Please design the thumb button that releases the wafer on a cleanroom vacuum wand.

It is fixed for good to a steel stem, 3.94 mm across, which sticks out of the neck's flat front face. The stem ends 7.1 mm from that face at rest and 3.6 mm when pressed, a stroke of 3.5 mm. Near its end it has a groove, 1 mm wide and 3.6 mm across, centred 1 mm from the tip. The button itself must end the stroke by landing on the neck's face, which is about 9 mm wide and runs up and down past the stem. A round screw head, 11.5 mm across and 1.2 mm high, surrounds the stem there.

The handle's shoulder begins 11 mm below the stem's axis. A gloved thumb presses with about 6.5 N, sometimes 30 N, and not always in the middle. The surface is wiped with dilute isopropanol and must not hold static. 2,000 are needed each year.

A gloved thumb wants a broad, hollowed face, so the button is 18.5 mm across with a 0.9 mm dish. That keeps its edge 9.25 mm from the axis, clear of the shoulder.

It is moulded in dissipative polycarbonate, coloured blue so that it is easy to find. Alcohol can crack this plastic where stress stands in it, so I do not press it onto the stem. The hub's bore has 0.05 mm a side and is bonded with epoxy, which keys into the stem's groove.

The hub's floor lies 3.6 mm above the rim. With the stem bottomed in it, the rim lands on the neck exactly at the end of the stroke and takes a hard push past the valve. The hub ends 1.6 mm above the rim, so it clears the screw head by 0.4 mm.

Rim and top are about 1.4 to 1.6 mm thick, to cool evenly, with 1 mm left over the end of the stem. The upper edge is rounded by 1.1 mm for the glove. Rim and hub are drafted, and the mould parts at the rim.

CAD program (OpenSCAD, mm):

```openscad
// Button. Its hub slips over the stem and is bonded with epoxy, so that no stress stands in it.

$fn = 96;

PLAY = 0.1;  // across the hub's bore, for the epoxy: 0.05 a side
STROKE = 3.5;
BUTTON_D = 18.5;
BUTTON_H = 5.5;
BUTTON_DISH = 0.9;
BUTTON_WALL = 1.4;
HUB_D = 6.8;
HUB_DEPTH = 2;
STEM_BORE = 4;
SLIDE_PLAY = 0.06;
STEM_L = 7.1;
STEM_D = STEM_BORE - SLIDE_PLAY;

r = BUTTON_D / 2;
floor = BUTTON_H - BUTTON_DISH - BUTTON_WALL;
bore = (STEM_D + PLAY) / 2;
hub_floor = STEM_L - STROKE;
hub_end = hub_floor - HUB_DEPTH;
dish_r = (pow(r - 1.5, 2) + pow(BUTTON_DISH, 2)) / (2 * BUTTON_DISH);
below = 3;  // the profiles run on past the rim, so that it stays sharp

module outline() {
    offset(r = 1.1) offset(delta = -1.1)
        difference() {
            polygon([
                [-r - 1, -below], [r + 1, -below], [r, 0], [r - 0.1, BUTTON_H],
                [-r + 0.1, BUTTON_H], [-r, 0]
            ]);
            translate([0, BUTTON_H - BUTTON_DISH + dish_r])
                circle(dish_r, $fn = 720);
        }
}

module hollow() {
    offset(r = 0.5) offset(delta = -0.5)
        polygon([
            [-2, -below], [r, -below], [r - BUTTON_WALL, 0],
            [r - BUTTON_WALL - 0.1, BUTTON_H - BUTTON_WALL - 0.2],
            [HUB_D / 2 + 0.1, floor], [HUB_D / 2, hub_end], [-2, hub_end]
        ]);
    translate([-1, 0])
        square([bore + 1, hub_floor]);
}

module section() {
    difference() {
        intersection() {
            outline();
            square([r + 1, BUTTON_H + 1]);
        }
        hollow();
    }
}

rotate_extrude()
    section();
```
